Design the piece that keeps a 6209 ball bearing (85 mm outside) in the front flange of a servo motor. It must hold 588 N of axial push from the shaft, without play, at 5,000 motors a year. Taking the bearing's rear face as datum, the flange ends 0.25 mm below it, and the bearing may be up to 0.12 mm narrower. The flange has four M4 threads, 10 mm deep, on a 126 mm circle at 45°. The bearing's inner ring, 58 mm across, and a 54 mm shaft collar turn inside, and the winding's insulation begins 6.5 mm above the datum outside a radius of 50 mm, with posts down to 4.5 mm at radius 77 mm.

The outer ring must be clamped even when the bearing is at its narrowest, so the piece has to bridge a gap of 0.13 to 0.25 mm and spring onto the ring. A flat plate does that, and its outline and bore come from one stamping in DC01, with zinc against rust.

The plate is 108 mm square and 4 mm thick. Its corners reach the screws; its flats stay short. The 77 mm bore overlaps the outer ring by 4 mm all round and clears the turning inner ring by more than 9 mm.

The screws sit in 90° countersinks of 9 mm. A 4 mm high cap head on top of the plate would stand 8 mm above the datum, beyond the 6.5 mm of room. The axial push is 588 / 4 = 147 N for each M4.

CAD program (FreeCAD, mm):

```python
"""Bearing retainer."""

from math import cos, radians, sin

import FreeCAD as App
import Part
from FreeCAD import Vector

RETAINER_W = 108
RETAINER_R = 9
RETAINER_BORE = 77
RETAINER_T = 4
RETAINER_PCD = 126
RETAINER_SINK = 9


def polar(radius, angle):
    return radius * cos(radians(angle)), radius * sin(radians(angle))


def around(radius, count, first=0):
    return [polar(radius, first + k * 360 / count) for k in range(count)]


RETAINER_SCREWS = around(RETAINER_PCD / 2, 4, 45)

part = Part.makeBox(RETAINER_W, RETAINER_W, RETAINER_T,
                    Vector(-RETAINER_W / 2, -RETAINER_W / 2, 0))
corners = [e for e in part.Edges if e.BoundBox.ZLength > RETAINER_T / 2]
part = part.makeFillet(RETAINER_R, corners)
part = part.cut(Part.makeCylinder(RETAINER_BORE / 2, RETAINER_T + 2, Vector(0, 0, -1)))

# 90 degree countersink: the cone is as deep as its radius
sink = RETAINER_SINK / 2
for x, y in RETAINER_SCREWS:
    part = part.cut(Part.makeCylinder(2.25, RETAINER_T + 2, Vector(x, y, -1)))
    part = part.cut(Part.makeCone(0, sink, sink, Vector(x, y, RETAINER_T - sink)))

result = part
Part.show(result)
```
